This part is the frame of a micro servo: it carries the motor, sensor, board and gear axes. Datum: deck face z = 0, case centre, x toward the motor.

- Motor 6 × 12 mm, from below, at (5.95, -0.5); its 2.2 mm nose reaches 0.75 up into the deck, and its shaft passes through.
- Steel gear pins, their feet knurled 0.04 proud: 0.92 × 10 at (-1, 0), top at 7.5; 0.8 × 3.3 at (3.02, 0.83), top at 1.95.
- Turning shaft 1.0 at (-5.4, 0), with a collar below that takes pull. A gear above, underside at 1.15, brings push.
- Wheel 6.6 across on the longer pin, pinion 2.3 across on the shorter, undersides at 0.15.
- Sensor 6 × 2.4, flat 2.6 off axis, base at -4.35.
- Board 0.8 thick, x -8.5 to 2.4, 6.6 wide, underside at -7.7.
- Lower cover meets it at -7.8, 20.2 × 8.8.
- Upper cover stands on the deck, 20.2 × 9, and holds the longer pin's top.
- Cover pegs at (±9, -3.15); 1 mm screws at (2.5, -3.15), (±9, 2.8).
- Side load at the longer pin's foot: 6 N.
- Axes within a 0.11 mm circle.
- 300,000 a year.

Everything hangs on the gear axes, so one ABS injection moulding holds them all, with every hole cored. The pin seats are 0.01 mm under the pins. They are 2.5 mm deep for the long pin and 1.35 for the short one, which is also the deck's thickness over the motor.

The motor's bore has 0.02 mm of radial room and three ribs that crush by 0.045, so it centres without a close bore. A 3.4 mm opening clears the motor's nose and shaft.

The shaft runs in a 1.04 mm bore that a hub lengthens to 2.2 mm. The hub's top, at 1.10, takes push from the gear above; the deck's underside takes pull from the collar. Both hub and raised deck are cut back to 3.5 mm radius for the 6.6 mm wheel.

Below, the sensor has a round seat with a flat, and the board a rebate with 0.15 mm round it. The outside has 1° of draft. The two corner screw holes stand further in than the pegs, so that the melt closes round their cores.

The part in CadQuery (millimetres):

```python
"""Middle case. z = 0 is the base of the lower cover, 14.5 below the deck face.

Gear 1 turns on the short pin, gears 2 and 4 on the long one (the centre pin), and gear 3 loose on the output's shaft.
"""

import math
import cadquery as cq

CASE_L = 20.2
CASE_W = 8.8
CASE_R = 1.1
SEAM, DECK = 6.7, 14.5  # heights over the base
DECK_EDGE_R = 0.1
WALL = 1.1
DRAFT, CORE_DRAFT = 1, 0.6  # on the case; on core pins and the top cover
HOLE_X, HOLE_Y, FRONT_HOLE_X, HOLE_D, PEG_D = 9, 3.15, 2.5, 1.05, 1
BACK_HOLE_Y = 2.8  # the two corner screws stand 0.35 further in than the pegs, so that the melt closes round their core pins
SCREWS = [(FRONT_HOLE_X, -HOLE_Y), (HOLE_X, BACK_HOLE_Y), (-HOLE_X, BACK_HOLE_Y)]  # from the base, through the deck, into the top cover
PEGS = [(-HOLE_X, -HOLE_Y), (HOLE_X, -HOLE_Y)]  # they set both covers on the middle case
PEG_HOLE_DEPTH = 1.3
BOSS_R = 1.5
PIN_PRESS = 0.01
LEAD_IN = 0.15
PLAY, RUN_PLAY = 0.05, 0.04  # in the sensor's seat; on the shaft
END_PLAY, HEAD_ROOM = 0.05, 0.2  # at a thrust face, and where the tolerances of a stack add up
OUTPUT_X, MAIN_CENTRES = -5.4, 4.4
FIRST_CENTRES, MOTOR_CENTRES = 4.1, 3.22  # gear 1 to the centre pin, and to the motor
OUTPUT_AT, CENTRE_AT, MOTOR_AT = (OUTPUT_X, 0), (OUTPUT_X + MAIN_CENTRES, 0), (5.95, -0.5)
GEAR2_TIP_D = 6.6
THRUST_H, THRUST_D = 0.1, 1.6  # pads under the ends of gears 1 and 2
GEAR3_BOTTOM = 1.15
DOME_D, DOME_H, DOME_END = 6.1, 1, 80  # raised deck under gear 3; its rim ends so many degrees from +x
DOME_CORE_D, HUB_D = 4.6, 2.6
GEAR4_BORE, GEAR4_PLAY = 0.95, 0.03  # the largest stock drill that leaves a sound rim under the pinion's teeth
CENTRE_PIN_D = GEAR4_BORE - GEAR4_PLAY
CENTRE_PIN_L = 10
CENTRE_PIN_TOP = 7.5
FIRST_PIN_D = 0.8
FIRST_PIN_L = 3.3
FIRST_PIN_TOP = 1.95
MOTOR_D = 6
OPENING_D = 3.4
ROOF = DECK - WALL
MOTOR_FACE = DECK + FIRST_PIN_TOP - FIRST_PIN_L  # the deck over the motor is as thick as the seat of gear 1's pin is deep
MOTOR_ROOM, MOTOR_SEAT, MOTOR_RIBS, RIB_R, RIB_CRUSH, RIB_LEAD = 0.02, 3.5, 3, 0.3, 0.045, 1
POT_D = 6
POT_FLAT = 2.6
POT_H = 2.4
WIPER_D = 4.2
POT_FLOAT = 0.3  # under the shaft's collar, and at each face of the wiper: more than the output's end play, so no thrust reaches the sensor
SHAFT_D = 1
SHAFT_COLLAR_H = 0.5
SHAFT_COLLAR_Z = POT_H + POT_FLOAT
POT_BOTTOM = ROOF - END_PLAY - SHAFT_COLLAR_H - SHAFT_COLLAR_Z
POT_TOP = POT_BOTTOM + POT_H
BOARD_X0, BOARD_X1, BOARD_W, BOARD_T, BOARD_Z = -8.5, 2.4, 6.6, 0.8, SEAM + HEAD_ROOM / 2
BOARD_ROOM, BOARD_LAP = 0.15, 0.25  # in its rebate; how far three corners lie on the bosses
GEAR_ROOM = 0.2
SLOPE, CORE_SLOPE = (math.tan(math.radians(angle)) for angle in (DRAFT, CORE_DRAFT))
INNER_L, INNER_W = CASE_L - 2 * WALL, CASE_W - 2 * WALL


def polar(radius, degrees, centre=(0, 0)):
    return (centre[0] + radius * math.cos(math.radians(degrees)), centre[1] + radius * math.sin(math.radians(degrees)))


def bearing(a, b):
    return math.degrees(math.atan2(b[1] - a[1], b[0] - a[0]))


def first_gear_place():
    """Gear 1 stands behind the line from the centre pin to the motor, at its centre distance from both."""
    span = math.dist(CENTRE_AT, MOTOR_AT)
    swing = math.acos((FIRST_CENTRES**2 + span**2 - MOTOR_CENTRES**2) / (2 * FIRST_CENTRES * span))
    return polar(FIRST_CENTRES, bearing(CENTRE_AT, MOTOR_AT) + math.degrees(swing), CENTRE_AT)


FIRST_AT = first_gear_place()


def cylinder(at, z, d, height):
    """An upright cylinder that stands on z."""
    return cq.Workplane("XY", origin=(*at, z)).circle(d / 2).extrude(height)


def cone(at, z, bottom_r, top_r, height):
    """An upright cone that stands on z."""
    return cq.Solid.makeCone(bottom_r, top_r, height, cq.Vector(*at, z))


def room_outline():
    """The inside of the case at the seam, less the bosses."""
    return cq.Sketch().rect(INNER_L, INNER_W).push(SCREWS + PEGS).circle(BOSS_R, mode="s").reset()


def potentiometer_outline(oversize=0.0):
    """Round, with a flat that keys it in its seat."""
    return (
        cq.Sketch()
        .circle((POT_D + oversize) / 2)
        .push([(POT_FLAT + oversize / 2 + POT_D / 2, 0)])
        .rect(POT_D, POT_D, mode="s")
        .reset()
        .clean()
    )


def board_outline(oversize=0.0):
    """Three corners are cut back, and lap the bosses."""
    return (
        cq.Sketch()
        .push([((BOARD_X0 + BOARD_X1) / 2, 0)])
        .rect(BOARD_X1 - BOARD_X0 + 2 * oversize, BOARD_W + 2 * oversize)
        .push(SCREWS + PEGS)
        .circle(BOSS_R - BOARD_LAP - oversize, mode="s")
        .reset()
        .clean()
    )


case = (
    cq.Workplane("XY", origin=(0, 0, SEAM))
    .placeSketch(cq.Sketch().rect(CASE_L, CASE_W).vertices().fillet(CASE_R).reset())
    .extrude(DECK - SEAM, taper=DRAFT)
    .faces(">Z")
    .edges()
    .fillet(DECK_EDGE_R)
)

# Bay between the motor's cradle and the end wall, with a rebate for the board in its mouth
bay_outline = (
    room_outline()
    .push([MOTOR_AT])
    .circle(MOTOR_D / 2 + WALL, mode="s")
    .push([(BOARD_X1 + CASE_L / 2, 0)])
    .rect(CASE_L, CASE_W, mode="s")
    .reset()
    .clean()
)
bay = cq.Workplane("XY", origin=(0, 0, SEAM)).placeSketch(bay_outline).extrude(ROOF - SEAM, taper=DRAFT)
rebate = cq.Workplane("XY", origin=(0, 0, SEAM)).placeSketch(board_outline(BOARD_ROOM)).extrude(BOARD_Z + BOARD_T - SEAM)
case = case.cut(bay).cut(rebate)

# Seat of the potentiometer and the way up to it; the seat's inner wall carries the centre pin
seat_end = CENTRE_AT[0] + CENTRE_PIN_D / 2 + WALL
seat_l = seat_end + INNER_L / 2
seat_draft = 2 * SLOPE * (ROOF - POT_BOTTOM)
seat = (
    cq.Workplane("XY", origin=(seat_end - seat_l / 2, 0, ROOF))
    .rect(seat_l, INNER_W)
    .workplane(offset=POT_BOTTOM - ROOF)
    .rect(seat_l - seat_draft, INNER_W - seat_draft)
    .loft(ruled=True)
)
potentiometer = cq.Workplane("XY", origin=(*OUTPUT_AT, POT_BOTTOM)).placeSketch(potentiometer_outline(PLAY)).extrude(POT_H)
case = (
    case.union(seat)
    .cut(potentiometer)
    .cut(cone(OUTPUT_AT, SEAM, POT_D / 2 + PLAY + SLOPE * (POT_BOTTOM - SEAM), POT_D / 2 + PLAY, POT_BOTTOM - SEAM))
    .cut(cylinder(OUTPUT_AT, POT_TOP, WIPER_D, ROOF - POT_TOP))
)

bore_r, grip_r, depth = MOTOR_D / 2 + MOTOR_ROOM, MOTOR_D / 2 - RIB_CRUSH, MOTOR_FACE - SEAM
ribs = (
    cq.Workplane("XY", origin=(*MOTOR_AT, SEAM))
    .polarArray(grip_r + RIB_R, bearing(MOTOR_AT, FIRST_AT), 360, MOTOR_RIBS)
    .circle(RIB_R)
    .extrude(depth)
)
case = (
    case.cut(cone(MOTOR_AT, SEAM, bore_r + SLOPE * (depth - MOTOR_SEAT), bore_r, depth - MOTOR_SEAT))
    .cut(cylinder(MOTOR_AT, SEAM, 2 * bore_r, depth))
    .cut(cylinder(MOTOR_AT, SEAM, OPENING_D, DECK - SEAM))
    .union(ribs)
    .cut(cone(MOTOR_AT, SEAM, bore_r + MOTOR_ROOM, grip_r - RIB_CRUSH, RIB_LEAD))
)

# Raised deck, the shaft's hub and gear 1's thrust pad, all cut back for gear 2
dome_outline = (
    cq.Sketch()
    .push([OUTPUT_AT])
    .circle(DOME_D / 2)
    .push([CENTRE_AT])
    .circle(math.dist(CENTRE_AT, polar(DOME_D / 2, DOME_END, OUTPUT_AT)), mode="s")
    .push([OUTPUT_AT])
    .circle(DOME_CORE_D / 2)
    .reset()
    .clean()
)
case = (
    case.union(cq.Workplane("XY", origin=(0, 0, DECK)).placeSketch(dome_outline).extrude(DOME_H))
    .union(cylinder(OUTPUT_AT, DECK, HUB_D, GEAR3_BOTTOM - END_PLAY))
    .union(cylinder(FIRST_AT, DECK, THRUST_D, THRUST_H))
    .cut(cylinder(CENTRE_AT, DECK, GEAR2_TIP_D + 2 * GEAR_ROOM, GEAR3_BOTTOM))
    .union(cylinder(CENTRE_AT, DECK, THRUST_D, THRUST_H))
)

# The shaft's bearing: a push on the output passes through gear 3 into the hub, a pull through the collar into the roof
bearing_d = SHAFT_D + RUN_PLAY
case = case.cut(cylinder(OUTPUT_AT, ROOF, bearing_d, WALL + GEAR3_BOTTOM)).cut(
    cone(OUTPUT_AT, ROOF, bearing_d / 2 + LEAD_IN, bearing_d / 2, LEAD_IN)
)

# Seats of the two gear pins; gear 1's pin stops on the wall of the motor's cradle
for at, d, depth in ((CENTRE_AT, CENTRE_PIN_D, CENTRE_PIN_L - CENTRE_PIN_TOP), (FIRST_AT, FIRST_PIN_D, FIRST_PIN_L - FIRST_PIN_TOP)):
    case = case.cut(cylinder(at, DECK - depth, d - PIN_PRESS, depth + THRUST_H))

# Ways for the screws, and holes for the pegs of both covers
# The screws' ways are widest at the seam, where their core pins stand.
for at in SCREWS:
    case = case.cut(cone(at, SEAM, HOLE_D / 2 + CORE_SLOPE * (DECK - SEAM), HOLE_D / 2, DECK - SEAM))
for z in (SEAM, DECK - PEG_HOLE_DEPTH):
    case = case.cut(cq.Workplane("XY", origin=(0, 0, z)).pushPoints(PEGS).circle(PEG_D / 2).extrude(PEG_HOLE_DEPTH))

result = case
```
